Between the two plates of a vacuum gate valve, 10.4 mm apart, a carrier must push eighteen pairs of 8 mm balls 13 mm toward −X to lock the gate, against up to 270 N. With the port axis as datum and the shaft toward +X, the pairs start on a 64 mm radius about x = 6.5, at ±21, 30, 42, 58, 79, 101, 122, 145 and 168°; a spring with its bars, 56 mm wide from x = −37 to 38, stands still in the middle. The carrier also holds two rollers, 17.8 mm across, at x = 6.5, y = ±74, which run on rails with edges at y = ±78.5, and it is fixed to a shaft with a 10 mm shoulder at x = 78, a tang 5.92 mm thick and 6 long, and an M5 end reaching to x = 53.5.

I mill this carrier from 6061-T6 plate, 10.2 mm thick, which leaves 0.1 mm to each plate. Its outline stays inside the rails: 77 mm from the centre line at most.

The ball sockets are 8.1 mm holes straight through, each holding two balls. A window 96 x 94 mm surrounds the spring. After the 13 mm stroke its rounded corners are still 1.2 mm from the spring's bars.

The rollers sit in 18 mm holes that break through the edge. The mouth is about 17.3 mm wide, so a 17.8 mm roller reaches the rail but cannot fall out.

At the shaft's end a 6 mm slot takes the tang and stops the carrier from turning. The M5 end passes through a 5.1 mm hole into a 22 mm bay, where a nut and washer pull the carrier against the shoulder. The bay's corners are rounded to 5.5 mm for the cutter.

The model, in build123d:

```python
"""Ball guide. Each socket takes two balls, wetted with vacuum grease."""

from math import cos, radians, sin
from build123d import *

BALL_R = 64
BALL_ANGLES = (21, 30, 42, 58, 79, 101, 122, 145, 168)
GUIDE_R, GUIDE_Y, GUIDE_T, GUIDE_END, SOCKET_D = 73, 77, 10.2, 78, 8.1
GUIDE_WINDOW, GUIDE_WINDOW_W, GUIDE_WINDOW_R, NUT_X, NUT_BAY = (-43, 53), 94, 25, 61, 22
GLIDE_Y = 74
GLIDE_SOCKET = 18
FORK_W, FORK_L, STUB_HOLE, GUIDE_ROUND = 6, 10, 5.1, 5.5
SHUT_X = 336
HANDLE_X = 349
LOCK = HANDLE_X - SHUT_X
GUIDE_X = LOCK / 2
SOCKETS = [(GUIDE_X + BALL_R * cos(radians(a)), side * BALL_R * sin(radians(a))) for side in (1, -1) for a in BALL_ANGLES]
GLIDES = [(GUIDE_X, GLIDE_Y), (GUIDE_X, -GLIDE_Y)]

with BuildPart() as guide:
    with BuildSketch():
        with Locations((GUIDE_X, 0)):
            SlotOverall(2 * GUIDE_Y, 2 * GUIDE_R, rotation=90)
        split(bisect_by=Plane.YZ.offset(GUIDE_END), keep=Keep.BOTTOM)
        with Locations((sum(GUIDE_WINDOW) / 2, 0)):
            RectangleRounded(GUIDE_WINDOW[1] - GUIDE_WINDOW[0], GUIDE_WINDOW_W, GUIDE_WINDOW_R, mode=Mode.SUBTRACT)
        with Locations((NUT_X - NUT_BAY / 2, 0)):
            RectangleRounded(NUT_BAY, NUT_BAY, GUIDE_ROUND, mode=Mode.SUBTRACT)
        with Locations((GUIDE_END, 0)):
            SlotOverall(2 * FORK_L, FORK_W, mode=Mode.SUBTRACT)
        with Locations(*SOCKETS):
            Circle(SOCKET_D / 2, mode=Mode.SUBTRACT)
        with Locations(*GLIDES):
            Circle(GLIDE_SOCKET / 2, mode=Mode.SUBTRACT)
    extrude(amount=GUIDE_T / 2, both=True)
    with Locations(Plane.YZ.offset(GUIDE_END)):
        Hole(STUB_HOLE / 2, GUIDE_END - NUT_X + 1)

result = guide.part
```
